The right shoulder of a toy robot carries a red, glassy badge. No lamp stands behind it, so it has to catch the light by itself. Make 100,000 a year.

It lies on a rounded black pod whose surface has a radius of about 22.6 round the shoulder axis. Take the robot's middle and the shoulder axis as datums, as (outward, up). The seat's corners are (36, 15), (50, 15), (46, -5), (40.8, -8.6) and (36, -5), with radii of 4, 5, 2, 1.5 and 2. The seat lies 0.1 above the pod's surface, and the frame round it stands 0.8 above.

The pod's wall is 1.8 thick. It has a round 2.4 hole at (40.6, -4.4), and at (40.6, 7.5) a slot of the same width, 0.3 longer. The badge goes on from the front and must stay on for good. Nothing limits its height. It carries no load beyond a child's fingers.

Polystyrene is glossy and cheap, and the part carries no load that would call for polycarbonate. It must be coloured an opaque red: clear red would look almost black here, because the black pod sends hardly any light back through it.

The outline follows the seat, with a gap of about 0.5 because both taper for their moulds. The back follows the pod's curve, 0.03 above the seat, which leaves a film's room for glue. The front stands 2.2 over the pod, so it rises 1.4 above the frame and shows an edge.

With no lamp behind it, relief has to do the work. Three level grooves, about 3.5 wide, are sunk 0.8 into the face and get shorter toward the pointed lower end. Some 1.3 of material remains under them.

Two pegs of 2.34 reach 2.2 into the pod, just through its wall. They are glued there, out of sight. The lower one locates the lens, and the upper one stands in the slot. The mould's parting follows the curved back, so no line crosses the face.

The model, in CadQuery:

```python
"""Right pod lens."""

import math
import cadquery as cq

GLUE = 0.06  # play on the diameter of a glued peg
PEG_D = 2.4
POD = [(33, 0, 19.6, 0), (36, 0, 21.8, 0), (41, 0, 22.6, 3), (47, 0.2, 22, 8), (50.6, 0.8, 20, 12), (52.2, 1.4, 18.6, 13)]
POD_LENS = [(36, 15, 4), (50, 15, 5), (46, -5, 2), (40.8, -8.6, 1.5), (36, -5, 2)]
POD_LENS_RIBS = [(42.7, 10.4, 10.4), (42.2, 4.6, 9.4), (41.3, -1.6, 7.2)]  # grooves: (x, height, length); they come out 0.4 to 0.5 shorter
POD_LENS_PEGS = [(40.6, -4.4), (40.6, 7.5)]


def outline(corners, z):
    """The wire through corners at height z, each rounded to its own radius."""
    wire = cq.Wire.makePolygon([cq.Vector(x, y, z) for x, y, _ in corners], close=True)
    for x, y, radius in corners:
        corner = min(wire.Vertices(), key=lambda v: (v.Center() - cq.Vector(x, y, z)).Length)
        wire = wire.fillet2D(radius, [corner])
    return wire


def rings(rows, grow=0.0, past=0.0):
    """Half of a body through tilted rings."""
    wires = []
    for k, (x, drop, radius, tilt) in enumerate(rows):
        a, b = rows[max(k - 1, 0)], rows[min(k + 1, len(rows) - 1)]
        normal = cq.Vector(a[2] - b[2], b[0] - a[0], 0).normalized() * grow
        centre, r = cq.Vector(x + normal.x, -drop, -past), radius + normal.y
        up = cq.Vector(math.sin(math.radians(tilt)), math.cos(math.radians(tilt)), 0) * r
        wires.append(cq.Wire.assembleEdges([
            cq.Edge.makeThreePointArc(centre + up, centre + cq.Vector(0, 0, r + past), centre - up),
            cq.Edge.makeLine(centre - up, centre + up),
        ]))
    return cq.Solid.makeLoft(wires)


def make_left_pod_lens():
    room = (
        cq.Workplane("XY")
        .newObject(outline(POD_LENS, 7).offset2D(-0.05))
        .toPending()
        .extrude(23, taper=1)
    )
    lens = cq.Workplane(obj=rings(POD, 2.2)).intersect(room)

    floor = rings(POD, 1.4)
    for x, z, long in POD_LENS_RIBS:
        pill = cq.Sketch().rect(long - 1, 3).vertices().fillet(0.45 * 3)
        groove = cq.Workplane("XY", origin=(x, z, 8)).placeSketch(pill).extrude(24, taper=-1)
        lens = lens.cut(groove.cut(cq.Workplane(obj=floor)))

    lens = lens.cut(cq.Workplane(obj=rings(POD, 0.13, 1)))

    for x, z in POD_LENS_PEGS:
        surface = math.sqrt(POD[2][2] ** 2 - z**2)
        peg = cq.Workplane("XY", origin=(x, z, surface - 2.2)).circle((PEG_D - GLUE) / 2).extrude(2.2 + 0.9)
        lens = lens.union(peg)
    return lens


result = make_left_pod_lens().mirror("YZ")
```
